- The front frame of a robot's head. It locates the screen, camera, lights and face lens.
- Datum: middle of the face, y up, z rearward from the lens's back.
- Head shell: meets it at z = 14, where the head is 232 mm wide.
- Chin: separate, below y = -60; screws at (±62, -55.3), z = 7.5.
- Screen: module 165 x 100 x 3.5 mm, front at z = 1.5; its raised glass, 155 x 87 mm, passes forward through the frame.
- Lens: 3 mm thick, glued on, with 2 mm pins at (±103, 0). The screen's glass, the camera barrel and the light bars stand in openings through it; the glass's is 155.3 x 87.3 mm.
- Camera: 8.5 mm square at (0, 60), front at z = 2.4, barrel 5 mm.
- Light bars 3 x 44 mm at x = ±90.5; their boards are screwed at y = ±30, z = 7.
- Carrier plate behind: screws at (±87, ±40), z = 8.
- Loads: the 190 g screen, and knocks.
- 20,000 a year.

Everything that the child sees must line up with the openings of one lens, so one moulding locates it all. PC-ABS takes the knocks, and the wall is 2.4 mm.

The screen comes in from behind. Its glass passes a 155.6 x 87.6 mm window, and the module's rim lies on a ledge 4.7 mm wide at the sides and 6.2 mm above and below. The bezel, not the lens's glue, keeps the module from moving forward. A raised frame with 0.2 mm of play a side centres the module. But a lens opening of 155.3 x 87.3 mm leaves the glass only 0.15 mm a side, so a sideways knock lands on the lens and its glue before the frame takes it. The lens's designer is therefore asked to open it to 155.6 x 87.6 mm, the size of the bezel's window. That leaves 0.3 mm, which covers the frame's 0.2 mm and the 0.075 mm by which the lens can sit off centre on its pins.

For the lens's pins there is one round hole, 2.15 mm, and one slot, 3 mm long. The slot lets lens and bezel shrink differently without strain.

Bosses of different heights set the carrier, light boards and chin at their own levels; all draw straight to the rear. At the seam a lip about 1 mm thick runs 2 mm into the head shell, so the two edges stay in line.

CAD program (CadQuery, mm):

```python
"""Head bezel."""

import math
import cadquery as cq

WALL = 2.4
DRAFT = 1
RIB_DRAFT = 0.6
LIP = 2  # height of the lap joint between two large shells
LEAD_IN = 0.4  # at the mouth of sockets, pockets and recesses
SMALL = dict(pilot=1.75, boss=4.8, grip=4.9)  # tapping screw 2.2 x 6.5
LARGE = dict(pilot=2.3, boss=6.2, grip=7.1)  # tapping screw 2.9 x 9.5
HEAD_ROWS = tuple((z, -w, w, low, top, below, above) for z, w, low, top, below, above in (
    (0, 113.5, -74, 73, 2.65, 2.55), (6, 115, -78.5, 73.5, 2.75, 2.55), (14, 116, -81, 73.8, 2.8, 2.55), (31, 113.5, -79.5, 72, 2.8, 2.5), (51, 106, -75, 67.5, 2.7, 2.45),
    (71, 92, -66, 58.5, 2.5, 2.3), (89, 71, -52, 45, 2.3, 2.2), (102, 45, -34, 27, 2.1, 2.1), (109, 12, -12, 4, 2, 2)))
FACE_PIN_X = 103
FACE_PIN_D = 2
HEAD_SEAM, CHIN_TOP, CHIN_SCREWS, CHIN_TAB = 14, -60, [(62, -55.3), (-62, -55.3)], 7.5
SCREEN, DISPLAY, LEDGE = (155, 87), (165, 100, 3.5), 1.5  # 7-inch panel: lit area and module, whose rim lies on a ledge of the bezel
BAR_X, BAR = 90.5, (3, 44)
CAMERA_Y, CAMERA, CAMERA_D = 60, (8.5, 8.5, 5.5), 5
LIGHT_BOARD_Z = 7
LIGHT_HOLE = 30
CARRIER_Z = 8
CARRIER_SCREWS = [(x, y) for x in (-87, 87) for y in (-40, 40)]


def lean(high, draft=DRAFT):
    return abs(high) * math.tan(math.radians(draft))


def both(points):
    """The points and their mirror images across x = 0."""
    return [(s * x, *rest) for x, *rest in points for s in (1, -1)]


def pegs(points, d, root, tip, draft=DRAFT):
    """Round features along z: d across at the tip, drafted toward the root."""
    peg = cq.Solid.makeCone(
        d / 2 + lean(root - tip, draft), d / 2, abs(tip - root),
        cq.Vector(0, 0, root), cq.Vector(0, 0, math.copysign(1, tip - root)))
    return cq.Workplane("XY").pushPoints(points).eachpoint(lambda loc: peg.moved(loc), True)


def blocks(boxes, root, tip, r=0, draft=DRAFT):
    """Walls, ribs and pads along z: (x0, x1, y0, y1) at the tip, drafted toward the root."""
    made = cq.Workplane("XY")
    for x0, x1, y0, y1 in boxes:
        ends = []
        for z, more in ((root, lean(root - tip, draft)), (tip, 0)):
            end = cq.Sketch().rect(x1 - x0 + 2 * more, y1 - y0 + 2 * more)
            if r:
                end = end.vertices().fillet(r + more)
            ends.append(end.moved(cq.Location(cq.Vector((x0 + x1) / 2, (y0 + y1) / 2, z))))
        made.add(cq.Workplane("XY").placeSketch(*ends).loft(ruled=True))
    return made


def bosses(points, screw, root, tip):
    return pegs(points, screw["boss"], root, tip, RIB_DRAFT)


def pilots(points, screw, tip, floor):
    """Cored toward the wall's level, as deep as a pin of that size stands; true to size halfway down the screw's grip."""
    deep = min(abs(floor - tip), 8.5 * screw["pilot"])
    d = screw["pilot"] - 2 * lean(deep - screw["grip"] / 2, RIB_DRAFT)
    return pegs(points, d, tip, tip + math.copysign(deep, floor - tip), RIB_DRAFT)


def arch(z, x0, x1, base, top, n):
    """Half a section across z: x0 to x1 wide on base, up to top. n: 2 an ellipse, 6 nearly square."""
    x, half, high = (x0 + x1) / 2, (x1 - x0) / 2, top - base
    turns = [k * math.pi / 400 for k in range(401)]
    rise = [math.sin(t) ** (2 / n) if 0 < k < 400 else 0 for k, t in enumerate(turns)]
    fine = [(x + half * math.copysign(abs(math.cos(t)) ** (2 / n), math.cos(t)), base + high * r) for t, r in zip(turns, rise)]
    run = [0]
    for a, b in zip(fine, fine[1:]):
        run.append(run[-1] + math.dist(a, b))
    between = []
    for k in range(1, 12):
        s = run[-1] * k / 12
        i = sum(r <= s for r in run) - 1
        between.append([a + (b - a) * (s - run[i]) / (run[i + 1] - run[i]) for a, b in zip(fine[i], fine[i + 1])])
    points = [cq.Vector(*point, z) for point in (fine[0], *between, fine[-1])]
    ways = [cq.Vector(0, way * math.copysign(run[-1] / 12, high), 0) for way in (1, -1)]
    return cq.Edge.makeSpline(points, tangents=ways, parameters=list(range(13)), scale=False)


def even(rows, count):
    """Rows at even steps, on curves that pass through the given ones and never overshoot them."""
    steps = [math.hypot(b[0] - a[0], max(abs(v - u) for u, v in zip(a[1:5], b[1:5]))) for a, b in zip(rows, rows[1:])]
    rates = [[(v - u) / h for u, v in zip(a, b)] for a, b, h in zip(rows, rows[1:], steps)]
    slopes = [rates[0], *([2 * p * q / (p + q) if p * q > 0 else 0 for p, q in zip(a, b)] for a, b in zip(rates, rates[1:])), rates[-1]]
    out = []
    for i in range(count):
        s, k = i * sum(steps) / (count - 1), 0
        while k < len(steps) - 1 and s > steps[k]:
            s, k = s - steps[k], k + 1
        t, h = s / steps[k], steps[k]
        out.append([(1 + 2 * t) * (1 - t) ** 2 * a + t * (1 - t) ** 2 * h * p + t * t * (3 - 2 * t) * b + t * t * (t - 1) * h * q
                    for a, b, p, q in zip(rows[k], rows[k + 1], slopes[k], slopes[k + 1])])
    return out


def inset(rows, wall):
    """The rows of the room inside a wall of that thickness."""
    out = []
    for k, row in enumerate(rows):
        a, b = rows[max(k - 1, 0)], rows[min(k + 1, len(rows) - 1)]
        flare = [(b[i] - a[i]) / (b[0] - a[0]) * (-1) ** i for i in range(1, 5)]
        mean = sum(flare) / 4
        shift = wall * (1 if k == 0 else -1 if k == len(rows) - 1 else mean / math.hypot(1, mean))
        sides = [row[i] - (-1) ** i * (wall * math.hypot(1, f) - f * shift) for i, f in zip(range(1, 5), flare)]
        out.append((row[0] + shift, *sides, *row[5:]))
    return out


def head(wall):
    """A smooth solid along z through the rows, or the room inside its wall."""
    sections = []
    for z, x0, x1, y0, y1, below, above in inset(even(HEAD_ROWS, 20), wall):
        halves = [arch(z, x0, x1, (y0 + y1) / 2, top, n) for top, n in ((y1, above), (y0, below))]
        sections.append(cq.Wire.assembleEdges(halves))
    return cq.Solid.makeLoft(sections)


def lap_ring(outer, inner, z, high):
    """The band of a shell's section at z that lies between two depths of its wall, raised by high."""
    level = cq.Face.makePlane(600, 600, cq.Vector(0, 0, z), cq.Vector(0, 0, 1))
    whole, room = (
        cq.Solid.extrudeLinear(head(wall).intersect(level).Faces()[0], cq.Vector(0, 0, high))
        for wall in (outer, inner))
    return cq.Workplane(obj=whole).cut(cq.Workplane(obj=room))


def around(size, at, more=0):
    return at[0] - size[0] / 2 - more, at[0] + size[0] / 2 + more, at[1] - size[1] / 2 - more, at[1] + size[1] / 2 + more


BARS = [around(BAR, (s * BAR_X, 0), 0.1) for s in (1, -1)]
LIGHT_SCREWS = both([(BAR_X, s * LIGHT_HOLE) for s in (1, -1)])
FACE_PINS = both([(FACE_PIN_X, 0)])

camera = (0, CAMERA_Y)
frame_top = LEDGE + DISPLAY[2] + 0.5
seat = [around(DISPLAY, (0, 0), 0.2)]

# shell, open at the seam, with the lip of the lap joint
bezel = (
    cq.Workplane(obj=head(0))
    .cut(cq.Workplane(obj=head(WALL)))
    .cut(cq.Workplane("XY", origin=(0, 0, HEAD_SEAM)).box(300, 300, 120, centered=(True, True, False)))
    .union(lap_ring(WALL / 2 + 0.1, WALL - 0.08, HEAD_SEAM - 0.5, LIP + 0.5))
    .cut(blocks([(-130, 130, -100, CHIN_TOP + 0.1)], 20, -1))
)

# frames and bosses
bezel = (
    bezel
    .union(blocks([around(DISPLAY, (0, 0), 1.6)], 1, frame_top, 2))
    .union(blocks([around(CAMERA, camera, 1.4)], 1, WALL + 3))
    .union(bosses(CARRIER_SCREWS, LARGE, 1, CARRIER_Z))
    .union(bosses(LIGHT_SCREWS, SMALL, 1, LIGHT_BOARD_Z))
    .union(bosses(CHIN_SCREWS, SMALL, 1, CHIN_TAB))
)

# seat of the screen, with a lead-in, and its window
bezel = (
    bezel
    .cut(blocks(seat, frame_top + 1, LEDGE, draft=RIB_DRAFT))
    .cut(blocks(seat, frame_top + 0.1, frame_top - 2 * LEAD_IN, draft=30))
    .cut(blocks([around(SCREEN, (0, 0), 0.3)], 6, -1, 0.5))
)

# face pins: a round hole and a slot
bezel = (
    bezel
    .cut(cq.Workplane("XY", origin=(0, 0, -1)).pushPoints(FACE_PINS[:1]).circle((FACE_PIN_D + 0.15) / 2).extrude(WALL + 2))
    .cut(blocks([around((FACE_PIN_D + 1, FACE_PIN_D + 0.15), FACE_PINS[1])], -1, WALL + 1, 1, 0))
)

# camera, light bars and screw pilots
bezel = (
    bezel
    .cut(blocks([around(CAMERA, camera, 0.1)], 6, WALL))
    .cut(blocks(BARS, WALL + 1, -1, 1.5))
    .cut(pegs([camera], CAMERA_D + 0.3, WALL + 1, -1))
    .cut(pilots(CARRIER_SCREWS, LARGE, CARRIER_Z, -1))
    .cut(pilots(LIGHT_SCREWS, SMALL, LIGHT_BOARD_Z, 1))
    .cut(pilots(CHIN_SCREWS, SMALL, CHIN_TAB, 1))
)

result = bezel
```
